We need the closing plate under a mains disc player, 20,000 a year. Measure x from the middle, y back from the front face and z up from the shelf, in mm.

It lies against the frame's underside at z 9.21. The rear feet press on it from below at z 8, and their M3 screws pass through at x ±194, y 303. All four feet are 50 mm wide and bear at hub and rim; the front two, centred at y 30, reach under the plate's front edge to y 55. Nine more M3 screws hold it at x −218, −3 and 218, y 88, 195 and 322. The frame has a post above every screw.

Around it stand the cover's sides (inner faces x ±230.1), the front panel's flange (ends at y 37) and the rear panel (inner face y 331.8).

A warm supply board sits above. The frame is open below it from x −124 to −26 and y 258 to 310, and cool air should enter there. The room is dry. A foot may carry half of an 8.5 kg set, about 42 N.

Frame and feet leave 1.21 mm, so this is a flat blank of 1.21 mm galvanised steel. The zinc protects it without painting. At this volume one stamping tool cuts the outline and every hole.

The outline stays 0.3 mm clear of the cover and front flange and 0.2 mm clear of the rear panel. Its corners have 2 mm radii. All eleven screw holes are 3.4 mm, which gives M3 screws 0.2 mm each way. That is too little for threads placed by the casting, up to 495 mm apart, but enough here, as the frame's are drilled and tapped afterwards. Each rear foot is screwed up under a post, but its rim presses the plate up to 25 mm from there. If the rim took all 42 N and the post alone held the plate, it would see about 60 MPa, under half of the 140 MPa at which soft steel may yield. The front feet press within 9 mm of the frame's front wall, at y 46 to 49, and bend it less.

Air enters through 24 slots of 3 x 22 mm in two rows under the frame's opening. Together they open about 16 cm². The 3 mm width keeps fingers out, and 5 mm webs, four times the thickness, keep the punched field flat.

The model, in CadQuery:

```python
"""Bottom plate. Here z is measured up from its underside, which lies 8 mm above the shelf."""

import cadquery as cq

WIDTH = 462
DEPTH = 333
CLEAR = 3.4  # hole for an M3 screw
SHEET = 0.91
PLATE = 1.21
NOSE = 37
FEET = [(x, y) for y in (30, DEPTH - 30) for x in (-194, 194)]
BOTTOM_SCREWS = [(x, y) for x in (-218, -3, 218) for y in (88, 195, 322)]
VENTS = [(x + 3 / 2, y + 22 / 2) for x in range(-120, -30, 8) for y in (259, 286)]
REAR_Y = DEPTH - PLATE

INSIDE = WIDTH / 2 - SHEET - 0.3
FRONT = NOSE + 0.3
REAR = REAR_Y - 0.2

vents = (
    cq.Workplane("XY")
    .pushPoints(VENTS)
    .rect(3, 22)
    .extrude(PLATE)
    .edges("|Z")
    .fillet(1)
)

plate = (
    cq.Workplane("XY", origin=(0, FRONT, 0))
    .box(2 * INSIDE, REAR - FRONT, PLATE, centered=(True, False, False))
    .edges("|Z")
    .fillet(2)
    .faces(">Z")
    .workplane(origin=(0, 0, PLATE))
    .pushPoints(BOTTOM_SCREWS + FEET[2:])
    .hole(CLEAR)
    .cut(vents)
)

result = plate
```
